- Outlet tip of a dispenser for acids and solvents; 20 ml/s passes through it.
- Datum: the tip's lower face; heights run upwards.
- Supply tube: FEP, 6.5 mm outside, 4 mm bore, coming from above and ending at 13 mm. The joint is permanent and must not leak.
- Closure cap: its flat floor shuts the tip at height 0. Its bore is 5.1 mm there and widens to 6.3 mm at 7 mm. The thread, 7.5 x 1.5 mm, runs from 8 to 11.5 mm. Above 11.7 mm the bore is 9.2 mm, widening to 9.4 mm at 17 mm.
- Cap tightened with 80 N mm.
- Steam at 121 °C.
- Quantity: 8,000 a year.

The joint to the FEP tube has to be permanent and free of glue that solvents could attack. The nozzle is therefore FEP too, and is welded on. Moulding gives it the thread.

A socket 4 mm deep and 6.42 mm wide grips the 6.5 mm tube before welding. The collar round it tapers from 9 mm outside at the top to 8.8 mm, which leaves a wall of at least 1.2 mm and clears the cap's bore.

Inside, the bore narrows smoothly from the tube's 4 mm to 3.2 mm at the tip, with no step to hold drops. At 20 ml/s the liquid leaves at 20,000/8.04 = 2.5 m/s.

The tip is 5 mm across at its face and widens to 5.7 mm below the thread, following the cap's bore. Its 0.9 mm rim is the face that the cap's floor closes. A single stepped pin forms bore and socket, so the two are in line.

The model, in OpenSCAD:

```openscad
// Nozzle.

$fn = 96;

TIGHT = 0.08;  // interference where a bead, shoulder or weld holds the piece
BORE_D = 4;
TUBE_D = 6.5;
TUBE_END = 216;
NOZZLE_D = 9;
NOZZLE_TOP = 220;
NOZZLE_Z = 203;
TIP_D = 5;
TIP_BORE = 3.2;
TIP_THREAD_D = 7.5;
TIP_THREAD_Z = 211;
TIP_THREAD_TOP = 214.5;

start = TIP_THREAD_Z - NOZZLE_Z;
end = TIP_THREAD_TOP - NOZZLE_Z;
socket = TUBE_END - NOZZLE_Z;
h = NOZZLE_TOP - NOZZLE_Z;

module nozzle() {
    rotate_extrude()
        polygon([
            // tip
            [TIP_BORE / 2, 0],
            [TIP_D / 2, 0],
            [(TIP_THREAD_D - 1.8) / 2, start],
            // thread
            [TIP_THREAD_D / 2, start],
            [TIP_THREAD_D / 2, end + 0.5],
            // head
            [(NOZZLE_D - 0.2) / 2, end + 0.5],
            [NOZZLE_D / 2, h],
            // tube socket, then the tapered bore back to the tip
            [(TUBE_D - TIGHT) / 2, h],
            [(TUBE_D - TIGHT) / 2, socket],
            [BORE_D / 2, socket]
        ]);
}

nozzle();
```
